- Core of a hand grip beside the patient's hip on a gait trainer.
- Inner support: an aluminium bar with a 16 mm reamed hole, 56 mm deep. Two 5.5 mm holes cross it, 17 and 41 mm in from the bar's outer face.
- Outer support: an 8 mm plate with a 16 mm reamed hole, 97 mm from that face.
- Between them sits a rubber sleeve, 95 mm long, which is glued on.
- The patient pushes or pulls with 500 N, fore and aft or downward. The rod must neither turn nor slide out.
- Sweat and disinfectant reach its ends.
- 60 a year.

Sweat and disinfectant decide the material: 304 stainless, which needs no coating that could wear off in the seats. It is a length of 16 mm bar, faced on the lathe and ground to 15.95 mm, so that it slides into both reamed holes with little play.

At 156 mm it ends flush with the outer plate and lies 51 mm deep in the inner bar, 5 mm short of the hole's bottom. A 1 mm lead on both ends helps it in.

Two M5 threads cross it, 24 mm apart, in line with the bar's holes. Their screws stop both turning and sliding, so the outer end can stay plain.

Held at both ends, 500 N in the middle of the 97 mm span bends it with 12 N m, which is 30 MPa. The diameter follows from the seats and the sleeve, not from strength.

CAD program (CadQuery, mm):

```python
"""Grip rod. z runs outward from its inner end; the inner bar's outer face lies at z = 51."""

import cadquery as cq

OUTPUT_X = 280
SENSOR_T = 12
HIP_REDUCER_LENGTH = 52  # flat strain wave unit 40
HIP_DRIVE_X = OUTPUT_X + HIP_REDUCER_LENGTH + SENSOR_T
MOTOR_PLATE_X = HIP_DRIVE_X + 40
MOTOR_PLATE_T = 6
GRIP_SCREW_X = (252, 276)
GRIP_SEAT = 16
GRIP_POST_X = MOTOR_PLATE_X + MOTOR_PLATE_T
GRIP_POST_T = 8

GRIP_ROD = (GRIP_SEAT - 0.05, GRIP_POST_X + GRIP_POST_T - GRIP_SCREW_X[0] + 10)

d, length = GRIP_ROD
rod = cq.Workplane("XY").circle(d / 2).extrude(length).faces("<Z or >Z").edges().chamfer(1)

holes = (
    cq.Workplane("XZ")
    .pushPoints([(0, x - GRIP_SCREW_X[0] + 10) for x in GRIP_SCREW_X])
    .circle(5 / 2)
    .extrude(10, both=True)
)

result = rod.cut(holes)
```
